- Spins under a drone's arm and flings spray liquid off its edge in fine drops.
- Drive: a motor above it, 15,000 rpm, rated at 0.04 N m. Up to 1.25 L/min at full speed.
- Datum: the shoulder on the motor's shaft, z up. Below it the shaft is 4 mm thick with a flat 1.6 from its axis, for 6 mm; then an M4 thread for a lock nut, 7 across flats. The flat runs on through the thread. Above the shoulder the shaft is 5 mm thick, and bare for 6 mm.
- Feed: a spout with a 4 mm bore opens at z 1.4, 11 mm from the axis, and points inward, 36° below level. Its lowest point is at z -1.8, 13 mm from the axis.
- Liquid must not climb to the shaft.
- Pesticides, fertiliser salts and some grit. Users pull it off to clean it.
- Four on each drone, 4,000 a year.

A larger disc makes finer drops, until the motor can no longer turn it. The liquid's torque is flow times radius squared times speed. For a 70 mm disc that is 0.0208 x 0.035² x 1,571 = 0.04 N m, all that the motor is rated for, and the ribs also work as a fan, which would add 0.013 N m: an overload of about a third at full flow and speed. So the disc is 60 mm across, with ribs 9 mm long. The liquid then takes 0.0208 x 0.03² x 1,571 = 0.029 N m. Air that leaves the 260 mm² between the ribs' ends at some 20 m/s is 0.0062 kg/s, and adds 0.0062 x 0.029² x 1,571 = 0.008 N m. Together that is under 0.038 N m, within the motor's rating.

The liquid runs over a face 5 mm below the shoulder, which clears the spout by about 3 mm. A raised hub keeps it off the shaft. At full flow the stream leaves the spout at 1.7 m/s and strikes the hub, its upper edge only about 1 mm below the shoulder, so from a hub that ended there it would splash onto the shaft. The hub therefore goes on 3 mm above the shoulder as a sleeve, 8 mm across at the top and bored 5.4 mm to clear the shaft. The face is flat to a radius of 20 mm and then rises 1 mm to the rim. On that slope 24 ribs, 1.3 mm thick, drag the film up to speed and tear it into drops. They start 0.2 mm below the flat face, to join it along their whole length. At their outer ends the underside is only 0.4 mm below that face, so ribs that started 0.5 mm below it would poke out by 0.1 mm.

The rim runs at 47 m/s. Density times speed squared is at most 3.1 MPa, so plastic is strong enough. Acetal resists the chemicals and is moulded, parted at the rim. A flat in the bore drives the disc, and a shallow recess below seats the lock nut.

The part in CadQuery (millimetres):

```python
"""Atomizer disc."""

import cadquery as cq

DISC_D = 60
DISC_RIBS = 24

DISC_HUB = 6
DISC_FLAT = 1.6


def make_atomizer_disc():
    """z = 0 on the face that the liquid runs over."""
    r = DISC_D / 2
    # above the shoulder, at 5, the hub goes on as a sleeve that keeps splashes off the shaft
    disc = (
        cq.Workplane("XZ")
        .polyline([(0, 5), (2.7, 5), (2.7, 8), (4, 8), (4.5, 0), (20, 0), (r, 1), (r, -0.2), (20, -2.2), (7, -2.2), (6, 5 - DISC_HUB), (0, 5 - DISC_HUB)])
        .close()
        .revolve(360, (0, 0, 0), (0, 1, 0))
    )
    # ribs that tear the film into drops
    ribs = (
        cq.Workplane("XY", origin=(0, 0, -0.2))
        .polarArray(r - 5.5, 0, 360, DISC_RIBS)
        .rect(9, 1.3)
        .extrude(2.8, taper=2)
    )
    bore = cq.Workplane("XY", origin=(0, 0, -3)).circle(4.1 / 2).extrude(8)
    flat = (
        cq.Workplane("XY", origin=(0, 0, 5 - DISC_HUB))
        .center(DISC_FLAT + 0.55, 0)
        .rect(1, 4)
        .extrude(DISC_HUB)
    )
    return disc.union(ribs).cut(bore).union(flat)


result = make_atomizer_disc()
```
